A 140 g battery charger without fixing holes, 39 mm wide, 90 high and 54 deep, has to be held in the back left corner of an indoor steel case, touching both walls, with nothing showing outside. Measured from that corner, an M4 stud with a 9 mm flange 0.8 mm high stands on the side wall 65 mm forward, level with the charger's middle, and the edge of a mounting plate stands 44 mm from the side wall, with its rear face 7 mm in front of the back wall. The charger slides in from above after the case has been painted, must be released from the front with one nut, and 3,000 holders are wanted each year.

The charger has no fixing points to use, so I clamp it with a band around its free side and front. It is 1 mm DC01, 18 mm wide, laser-cut and given three bends.

One 18 mm foot is spot welded to the back wall before painting. It is 1 mm thick and runs behind the mounting plate with 6 mm to spare. The other foot has a 4.5 mm hole for the stud. It stands 0.5 mm clear of the stud's flange, and the nut draws it across that gap, which pulls the leg against the charger and the charger against the side wall.

A band folded exactly to the charger's size would jam once painted. The front therefore lies 55 mm from the back wall, 1 mm more than the charger's depth. The leg leans outward by 1 degree toward the back wall, so it bears only near the charger's front edge. The strap is powder coated together with the case.

CAD program (build123d, mm):

```python
"""Strap. Clamps the charger in the case's back corner: one foot is welded, a nut draws the other to the side wall.

x runs from the side wall, y up from the charger's middle, z forward from the back wall.
"""

from math import radians, tan
from build123d import *

SHEET = 1
CHARGER = (39, 90, 54)
STRAP_W, STRAP_FOOT = 18, 18
STRAP_STUD_AT, STRAP_DRAW = CHARGER[2] + 11, 0.5
STRAP_DEEP, STRAP_SPLAY = CHARGER[2] + 1, 1  # room for the charger once the strap is welded and coated
STUD_FLANGE = 0.8


def folded(points, t):
    """Section of a bent sheet, from the corners of its middle line."""
    with BuildSketch() as section:
        for side in (Side.LEFT, Side.RIGHT):
            with BuildLine():
                FilletPolyline(*points, radius=1.5 * t)
                offset(amount=t / 2, side=side)
            make_face()
    return section.sketch


half = SHEET / 2
wide, deep, foot = CHARGER[0] + half, STRAP_DEEP + half, STUD_FLANGE + STRAP_DRAW + half
root = wide + (deep - half) * tan(radians(STRAP_SPLAY))  # the leg bears on the charger's front edge only
with BuildPart() as strap:
    with BuildSketch(Plane.XZ):
        add(folded([(foot, deep + STRAP_FOOT), (foot, deep), (wide, deep), (root, half), (root + STRAP_FOOT, half)], SHEET))
    extrude(amount=STRAP_W / 2, both=True)
    with Locations(Pos(Z=STRAP_STUD_AT) * Rot(Y=90)):
        Hole(4.5 / 2)

result = strap.part
```
